A bogie carries two road wheels of a rubber track and rocks on a pivot between them. It has two identical cheeks, one each side of the wheels; design that cheek. With four bogies per robot, we need 1,600 a year.

The pivot's centre is the datum. A steel sleeve with a 22 mm end sits there and turns with the cheek. The wheel axles have 10 mm spigots at 54 mm to either side and 15 mm below. A fixed 16 mm pin passes 28 mm above the pivot. The bogie should rock until that pin lies 18° to one side of upright or 24° to the other, and stop there.

The track's drive lugs pass 32 mm below the pivot. At worst one bogie carries a whole side of the laden robot, 1.3 kN, so 0.65 kN falls on each cheek. Expect mud and stones.

The fixed pin can serve as the stop. I let it pass through a curved slot, 16.3 mm wide at 28 mm radius, whose ends lie at 18° and 24°. No other stop is needed.

The cheek is 4 mm S355, laser-cut. The seats for sleeve and axles are then reamed in a jig, because they need a closer fit than a cut edge gives: 22 mm for the pressed sleeve, 10 mm for the axles.

The outline wraps 13 mm radii round the axles and 15 mm radii round the slot's ends. That leaves 8 mm of steel round each axle seat, about 9 mm between sleeve and slot, and about 5 mm over the slot at its thinnest. The lowest points are 28 mm below the pivot, 4 mm clear of the lugs. Between the wheels the lower edge is arched up to 20 mm below the pivot. Two three-cornered windows save weight. Paint covers the rest.

CAD program (build123d, mm):

```python
"""Bogie plate."""

from functools import cache
from math import acos, atan2, cos, degrees, radians, sin
from build123d import *

def polar(length, angle):
    return Vector(length * cos(radians(angle)), length * sin(radians(angle)))


CARCASS = 10
TREAD_H = 14
ROAD_D = 66
ROAD_STEP = 54
ROAD_Z = TREAD_H + CARCASS + ROAD_D / 2
BOGIE_Z = 72
EYE_UP = 28
BOGIE_ROCK = (-18, 24)
BOGIE_T = 4
PIN_D = 16
BOGIE_SLEEVE_D = 22
PIN_SPIGOT = 10
LEAD_IN = 0.5


def rim(circles):
    """A taut band round circles (centre, radius), anticlockwise: each circle with the angles at which the band meets and leaves it."""
    circles = [(Vector(c), r) for c, r in circles]
    leaves = [degrees(atan2((b - a).Y, (b - a).X) - acos((ra - rb) / (b - a).length)) for (a, ra), (b, rb) in zip(circles, circles[1:] + circles[:1])]
    return [(c, r, leaves[k - 1], leaves[k - 1] + (leaves[k] - leaves[k - 1]) % 360) for k, (c, r) in enumerate(circles)]


def wrap(circles, grow=0):
    """The face inside that band."""
    arcs = [(c, r + grow, a, b) for c, r, a, b in rim(circles)]
    with BuildSketch() as sketch:
        with BuildLine():
            for (c, r, a, b), (c2, r2, a2, _) in zip(arcs, arcs[1:] + arcs[:1]):
                ThreePointArc(c + polar(r, a), c + polar(r, (a + b) / 2), c + polar(r, b))
                Line(c + polar(r, b), c2 + polar(r2, a2))
        make_face()
    return sketch.sketch


def rounded(points, radius):
    """A polygon with round corners."""
    with BuildSketch() as sketch:
        Polygon(*points, align=None)
        fillet(sketch.vertices(), radius)
    return sketch.sketch


def turned(*profile, mode=Mode.ADD):
    """Revolves a half section about z. Points are (diameter, z), with a third number for a chamfer, or a negative one for a radius."""
    with BuildSketch() as half:
        Polygon(*[(p[0] / 2, p[1]) for p in profile], align=None)
        for d, z, size in (p for p in profile if len(p) == 3):
            corner = half.vertices().sort_by_distance((d / 2, z, 0))[0]
            chamfer(corner, size) if size > 0 else fillet(corner, -size)
    revolve(Plane.XZ * half.sketch, Axis.Z, mode=mode)


def seats(d, places, low, high):
    """Reamed or bored holes through a plate, with a lead-in at each face."""
    with BuildPart(mode=Mode.PRIVATE) as cutter:
        turned((0, low), (d + 2 * LEAD_IN, low), (d, low + LEAD_IN), (d, high - LEAD_IN), (d + 2 * LEAD_IN, high), (0, high))
    with Locations(*places):
        add(cutter.part, mode=Mode.SUBTRACT)


def both(x, ys):
    return [(side * x, y) for side in (-1, 1) for y in ys]


BOGIE_AXLES = both(ROAD_STEP, [ROAD_Z - BOGIE_Z])


@cache
def make_bogie_plate():
    """The fixed pin runs in the curved slot, whose ends stop the bogie."""
    first, last = (90 + a for a in BOGIE_ROCK)
    with BuildPart() as part:
        with BuildSketch():
            add(wrap([(BOGIE_AXLES[0], 13), (BOGIE_AXLES[1], 13), (polar(EYE_UP, first), 15), (polar(EYE_UP, last), 15)]))
            with Locations((0, -150)):
                Circle(130, mode=Mode.SUBTRACT)
            SlotArc(CenterArc((0, 0), EYE_UP, first, last - first, mode=Mode.PRIVATE), PIN_D + 0.3, mode=Mode.SUBTRACT)
            for side in (-1, 1):
                add(rounded([(side * 19, -11), (side * 46, -11), (side * 24, 15)][::side], 3), mode=Mode.SUBTRACT)
        extrude(amount=BOGIE_T / 2, both=True)
        seats(BOGIE_SLEEVE_D, [(0, 0)], -BOGIE_T / 2, BOGIE_T / 2)
        seats(PIN_SPIGOT, BOGIE_AXLES, -BOGIE_T / 2, BOGIE_T / 2)
    return part.part


result = make_bogie_plate()
```
